- Smooths the output of a 5 V supply: 6 A continuous, about 1 µH together with its core.
- Core: a ferrite rod, 5 mm in diameter and 15 mm long, glued in after winding.
- It lies on a circuit board 1.6 mm thick. Datum: the coil's centre, seen from above, X along its axis.
- Two 1.7 mm holes for it, at (5.9, 3.5) and (-5.9, -3.5) mm.
- A taped transformer core stands upright 6.3 mm from the axis on one side; at least 1.6 mm of air must remain.
- No bobbin is planned, for cost.
- 200,000 a year, in air up to about 80 °C.

Six amperes without a bobbin calls for wire stiff enough to hold its own shape. Enamelled copper of 1.5 mm does that, and at 1.77 mm² it carries 3.4 A/mm².

With its ends on opposite sides, the coil has seven and a half turns in one layer. They give about 0.9 µH on the rod, near enough to the 1 µH asked. Side by side they take one wire's width more than their number: with grade 1 enamel, 1.57 mm over all, that is 8.5 × 1.57 = 13.35 mm. I allow 13.5, so the rod shows a little at each end. The bore is 5.3 mm, which leaves 0.15 mm all round for glue.

With a 1.7 mm build the coil is 8.7 mm across. That keeps 1.95 mm of air to the transformer. The axis sits 4.85 mm above the board, so the coil clears it by 0.5 mm.

The ends come straight down on opposite sides of the axis, 7 mm apart across it, so the soldered coil cannot roll. They reach 3.2 mm down, 1.6 mm beyond the board.

CAD program (OpenSCAD, mm):

```openscad
// Output coil.

$fn = 96;

LEAD_L = 3.2;
ROD_BORE = 5.3;
ROD_COIL_L = 13.5;
ROD_WIRE = 1.5;
ROD_BUILD = 1.7;

ROD_Z = ROD_BORE / 2 + ROD_BUILD + 0.5;
ROD_LEAD_AT = [for (s = [1, -1]) [s * (ROD_COIL_L - ROD_BUILD) / 2, s * (ROD_BORE + ROD_BUILD) / 2]];

module straight_pin(d, top) {
    translate([0, 0, -LEAD_L])
        cylinder(d = d, h = LEAD_L + top);
}

module coil() {
    translate([0, 0, ROD_Z])
        rotate([90, 0, 90])
            linear_extrude(height = ROD_COIL_L, center = true)
                difference() {
                    circle(r = ROD_BORE / 2 + ROD_BUILD);
                    circle(r = ROD_BORE / 2);
                }
    for (p = ROD_LEAD_AT)
        translate(p)
            straight_pin(ROD_WIRE, ROD_Z);
}

coil();
```
